- Job: keep dust out of a disk drive's chamber, between a thin sheet cover and a cast rim.
- The cover's flange is the datum. The rim's flat face lies 0.85 mm from it, fixed by hard seats at six screws.
- Between screws the cover can bow away by about 0.07 mm at 0.4 N per mm of seal; more force would bow it further.
- The rim's flat runs from 0.2 to 1.5 mm outside the chamber wall along the sides. At the squared corner a notch cuts it back to 1.25 mm.
- Chamber outline: 33 mm radius round the spindle, one squared corner of 4 mm radius, and an arm bay that ends 59.3 mm from the spindle.
- Clean inside; 5 to 55 °C; closed once, rarely reopened.
- 2,000,000 a year.

A thin cover can't press hard, so the seal must be soft and narrow. I use a TPE of 30 Shore A, injection-moulded onto the cover over a bonding primer, since TPE doesn't hold to bare metal. A loose ring this slender would twist on the 1.3 mm rim.

The bead is 0.9 mm wide and 1.2 mm high. Closing to 0.85 mm squeezes it by 0.35 mm, or 29%. Where the cover bows by 0.07 mm, 0.28 mm or 23% remains, so contact holds between the screws.

Its line runs 0.8 mm outside the chamber wall, near the middle of the rim. That leaves room on both sides for the bead to spread, except at the notch, where its outer edge is level with the rim's. The free edges are rounded at 0.4 mm, so first contact is a narrow strip and the force builds gently.

The bead follows the whole outline as one closed loop, with no joint to leak.

The model, in OpenSCAD:

```openscad
// Gasket. The cover's flange lies at z = 2 (SEAT); the bead stands on it toward +z, where the rim is.

$fn = 96;
SHROUD_FN = 360;

SEAT = 2;
BAY = [[61, 32.4], [61, 20], [50, -25], [60.5, -29], [64, -32.4], [91.8, -32.4], [98.3, -25.9], [98.3, 25.9], [91.8, 32.4]];
BAY_R = 3;
BEAD_W = 0.9;  // the gasket, squeezed by 0.35, runs mid-way on the rim
BEAD_H = 1.2;
BEAD_OUT = 0.8;
BEAD_R = 0.4;
SPINDLE = [39, 0];
SHROUD_R = 33;
CHANNEL_R = 4;
JOINT_R = 1.5;

// An arc is [centre, radius, from, to]. Its angles are those of the outward normal;
// the radius is negative where the outline is concave.

function unit(a) = [cos(a), sin(a)];

// Angle of the outward normal of the side from p to q, counterclockwise round the room.
function facing(p, q) = atan2(q.y - p.y, q.x - p.x) - 90;

function turn(a, b) = b - a > 180 ? b - a - 360 : b - a < -180 ? b - a + 360 : b - a;

// The arc that rounds the corner q between p and s.
function rounded(p, q, s, r) =
    let (
        a = facing(p, q),
        t = turn(a, facing(q, s)),
        signed_r = r * sign(t)
    )
    [q - signed_r * (unit(a) + unit(a + t)) / (1 + cos(t)), signed_r, a, a + t];

// Angle on the shroud at which the fillet to the side from p to q begins.
function joint(p, q, side) =
    let (a = facing(p, q))
    a + side * acos(((p - SPINDLE) * unit(a) + JOINT_R) / (SHROUD_R + JOINT_R));

function joint_centre(a) = SPINDLE + (SHROUD_R + JOINT_R) * unit(a);

// The chamber's outline, with one squared corner; straight sides link the arcs.
function chamber() =
    let (
        low = joint(BAY[2], BAY[3], 1),
        high = joint(BAY[0], BAY[1], -1),
        corner = SPINDLE + [-SHROUD_R, SHROUD_R]
    )
    [
        [SPINDLE, SHROUD_R, -180, low],
        [joint_centre(low), -JOINT_R, low, facing(BAY[2], BAY[3])],
        for (i = [3 : len(BAY)])
            rounded(BAY[i - 1], BAY[i % len(BAY)], BAY[(i + 1) % len(BAY)], BAY_R),
        [joint_centre(high), -JOINT_R, facing(BAY[0], BAY[1]), high],
        [SPINDLE, SHROUD_R, high, -270],
        rounded(corner + [SHROUD_R, 0], corner, corner - [0, SHROUD_R], CHANNEL_R)
    ];

// Points along the arcs, each with its outward normal: [point, normal].
function stations(arcs) =
    let (
        all = [
            for (arc = arcs)
                let (
                    sweep = arc[3] - arc[2],
                    n = ceil(abs(sweep) / 360 * (arc[1] == SHROUD_R ? SHROUD_FN : $fn))
                )
                for (k = [0 : n])
                    let (normal = unit(arc[2] + sweep * k / n))
                    [arc[0] + arc[1] * normal, normal]
        ]
    )
    // arcs that touch share one point
    [
        for (i = [0 : len(all) - 1])
            if (norm(all[i][0] - all[(i + 1) % len(all)][0]) > 0.001) all[i]
    ];

// Section of the bead: [distance out from the room's outline, z].
function bead() =
    let (
        inner = BEAD_OUT - BEAD_W / 2,
        outer = BEAD_OUT + BEAD_W / 2,
        top = SEAT + BEAD_H,
        n = $fn / 4
    )
    [
        [inner, SEAT],
        [outer, SEAT],
        for (k = [0 : n]) [outer - BEAD_R, top - BEAD_R] + BEAD_R * unit(90 * k / n),
        for (k = [0 : n]) [inner + BEAD_R, top - BEAD_R] + BEAD_R * unit(90 + 90 * k / n)
    ];

// Carries a section round a closed path of stations.
module sweep_round(path, section) {
    n = len(path);
    m = len(section);
    points = [
        for (s = path, p = section)
            let (xy = s[0] + p.x * s[1])
            [xy.x, xy.y, p.y]
    ];
    faces = [
        for (i = [0 : n - 1], j = [0 : m - 1])
            let (
                i2 = (i + 1) % n,
                j2 = (j + 1) % m,
                a = i * m + j,
                b = i * m + j2,
                c = i2 * m + j2,
                d = i2 * m + j
            )
            each [[a, b, c], [a, c, d]]
    ];
    polyhedron(points = points, faces = faces, convexity = 6);
}

module gasket() {
    room = chamber();
    sweep_round(stations(room), bead());
}

gasket();
```
